Design the bracket that hinges the right front arm of a spraying quadcopter to its frame's upright side. Four M8 bolts come through that side at ±28 mm along and ±18 in height, and stand 13 mm out of it. From their middle, the hinge pin's centre lies 44 out, 14 to the rear and 13 down. The open arm points out and 37° forward; the pin leans 22° about that line, its top outward and rearward. The arm has two ears of 19 mm radius, 54 high overall, with 1.2 mm of lining below and a 1 mm bush flange above. The pin is 12 mm, with a 16 mm collar at the top. A square shoulder on the arm, 34 mm from the pin, needs an open stop. A latch lever turns on a 6 mm pin, 44 along the arm and 54 to its front. The rotor lifts 580 N at 828 mm. A housing overhangs the frame by 11 mm, 45 above the bolts' middle. Yearly need: 1,000.

Seen along the pin, everything the bracket needs is one outline: base, round nose, stop face and the lever's ear. So I extrude that profile in 6061-T6 and cut it 74 mm long. The back is then milled at 13° to the pin, to lie flat on the frame.

A 56.4 mm slot takes the arm's ears with their lining and leaves two cheeks of 8.8 mm. Lift bends the joint with 480 N m. Over the cheeks' 65 mm spacing that is 7.4 kN in each, or about 21 MPa beside the 16 mm collar hole.

The leaning pin also turns lift into 180 N m that presses the arm open. The cheeks' ends take it on flat faces 34 mm from the pin, so the latch needn't.

The M8 holes are tapped 24 mm deep, but the base is thinner than that and they run out into the slot. That leaves 13 mm of thread at the lower front bolt, 16 at the lower rear, and 21 and 24 above. The bolts' 13 mm is 1.6 diameters, which is enough in this alloy; longer bolts would stand in the slot, so none may be fitted. A channel in the base between them takes out metal and leaves a 7 mm web. The top corner is cut away 13 mm deep from 44 mm up, to clear the housing.

The part in build123d (millimetres):

```python
"""Right front fork. The origin is the middle of the hinge pin: x runs out along the open arm, y to the arm's front, and z down the pin."""

import math
from functools import cache
from build123d import *

RAIL_H = 90
RAIL_OUT = 198
RAIL_Z = 580  # height of the frame
CROSS_Y = 300
FORK_BOLTS = [(y, z) for y in (-28, 28) for z in (-18, 18)]  # about the cross member's axis
HINGE_X, HINGE_Y, HINGE_RISE = 242, 286, {1: 7, -1: 13}
ARM_ANGLE = 37
ARM_ROLL = {1: 12, -1: 22}  # the pins lean: the rear arms rise as they fold, and the front arms sink until their blades pass under the rear hinges
PIN_D = 12
PIN_COLLAR_D = 16
LINING_T = 1.2
EAR_OUT = 27
FORK_GAP, FORK_H, FORK_R, FORK_FLOOR, FORK_BACK, FORK_END = 2 * (EAR_OUT + LINING_T), 74, 28, 27, 56, 57
FORK_RELIEF, FORK_WEB, FORK_THREAD_L = (4, 29), 7, 24  # a channel in the base, between its tapped holes
FORK_REBATE = (RAIL_H / 2 - 1, 13)  # takes a front fork's corner off, under the tray
STOP_U = 34
FOLD = {end: 180 - math.degrees(math.atan(1 / (math.tan(math.radians(ARM_ANGLE)) * math.cos(math.radians(roll))))) for end, roll in ARM_ROLL.items()}  # until the arm lies along the rail
BASE_ANGLE = 90 - FOLD[1]  # of the fork's base about the pin
LEVER_PIVOT = (44, 54)
LEVER_PIN_D = 6
FORK_EAR_R = 8.5


def sin(degrees):
    return math.sin(math.radians(degrees))


def cos(degrees):
    return math.cos(math.radians(degrees))


def hinge(side, end):
    """The axes u, v, w of one arm's fold, at the middle of its pin."""
    roll = ARM_ROLL[end]
    u = Vector(side * cos(ARM_ANGLE), end * sin(ARM_ANGLE), 0)
    v = Vector(-side * sin(ARM_ANGLE) * cos(roll), end * cos(ARM_ANGLE) * cos(roll), -end * sin(roll))
    return Plane((side * HINGE_X, end * HINGE_Y, RAIL_Z + end * HINGE_RISE[end]), x_dir=u, z_dir=u.cross(v)).location


def post(at, z0, z1, d0, d1=None):
    """A cylinder or cone along z."""
    plane = Plane((*at, z0))
    return Solid.make_cylinder(d0 / 2, z1 - z0, plane) if d1 in (None, d0) else Solid.make_cone(d0 / 2, d1 / 2, z1 - z0, plane)


def rod(at, along, d, length):
    return Solid.make_cylinder(d / 2, length, Plane(at, z_dir=along))


def block(x0, x1, y0, y1, z0, z1):
    return Solid.make_box(x1 - x0, y1 - y0, z1 - z0, Plane((x0, y0, z0), x_dir=(1, 0, 0), z_dir=(0, 0, 1)))


def turn_point(point, degrees):
    return (point[0] * cos(degrees) - point[1] * sin(degrees), point[0] * sin(degrees) + point[1] * cos(degrees))


def fork_outline():
    """Seen along the pin: the base, the round nose, the stop face and the lever's ear."""
    base = [turn_point(p, BASE_ANGLE) for p in ((-FORK_FLOOR + 6, FORK_END), (-FORK_BACK, FORK_END), (-FORK_BACK, -FORK_R), (0, -FORK_R))]
    u, v = LEVER_PIVOT
    with BuildSketch() as outline:
        with BuildLine():
            Polyline((u, v + FORK_EAR_R), *base)
            RadiusArc(base[-1], turn_point((FORK_R, 0), -32), -FORK_R)
            Polyline(turn_point((FORK_R, 0), -32), (STOP_U, 2), (STOP_U, v - FORK_EAR_R), (u, v - FORK_EAR_R))
            ThreePointArc((u, v - FORK_EAR_R), (u + FORK_EAR_R, v), (u, v + FORK_EAR_R))
        make_face()
        with Locations(Rot(0, 0, BASE_ANGLE) * Pos(-FORK_FLOOR - FORK_WEB, FORK_RELIEF[0])):
            RectangleRounded(FORK_BACK, FORK_RELIEF[1] - FORK_RELIEF[0], 4, align=(Align.MAX, Align.MIN), mode=Mode.SUBTRACT)
    return outline.sketch


def rail_face(end):
    """The rail's outer face, as a right fork sees it."""
    return Plane(hinge(1, end).inverse() * Plane((RAIL_OUT, end * CROSS_Y, RAIL_Z), x_dir=(0, end, 0), z_dir=(1, 0, 0)).location)


@cache
def fork(end, hand):
    """All four are cut from one extrusion; the base's angle and the collar's side differ, and a front fork loses a corner."""
    base = rail_face(end)
    with BuildPart() as part:
        extrude(fork_outline(), amount=FORK_H / 2, both=True)
        split(bisect_by=base, keep=Keep.TOP)
        with Locations(Rot(0, 0, BASE_ANGLE) * Pos(50 - FORK_FLOOR, 0, 0)):
            Box(100, 200, FORK_GAP, mode=Mode.SUBTRACT)
        add([post((0, 0), -FORK_H, FORK_H, PIN_D), rod((0, 0, 0), (0, 0, end), PIN_COLLAR_D, FORK_H)], mode=Mode.SUBTRACT)
        with Locations(LEVER_PIVOT):
            Cylinder(LEVER_PIN_D / 2, FORK_H, mode=Mode.SUBTRACT)
        add([rod(base.from_local_coords((y, z, -1)), base.z_dir, d, depth + 1) for y, z in FORK_BOLTS for d, depth in ((8, FORK_THREAD_L), (6.8, FORK_THREAD_L + 2.5))], mode=Mode.SUBTRACT)
        if end < 0:
            add(block(-FORK_H, FORK_H, -FORK_H, -FORK_REBATE[0], -1, FORK_REBATE[1]).moved(base.location), mode=Mode.SUBTRACT)
        if hand < 0:
            mirror(about=Plane.XY, mode=Mode.REPLACE)
    return part.part


result = fork(-1, 1)
```
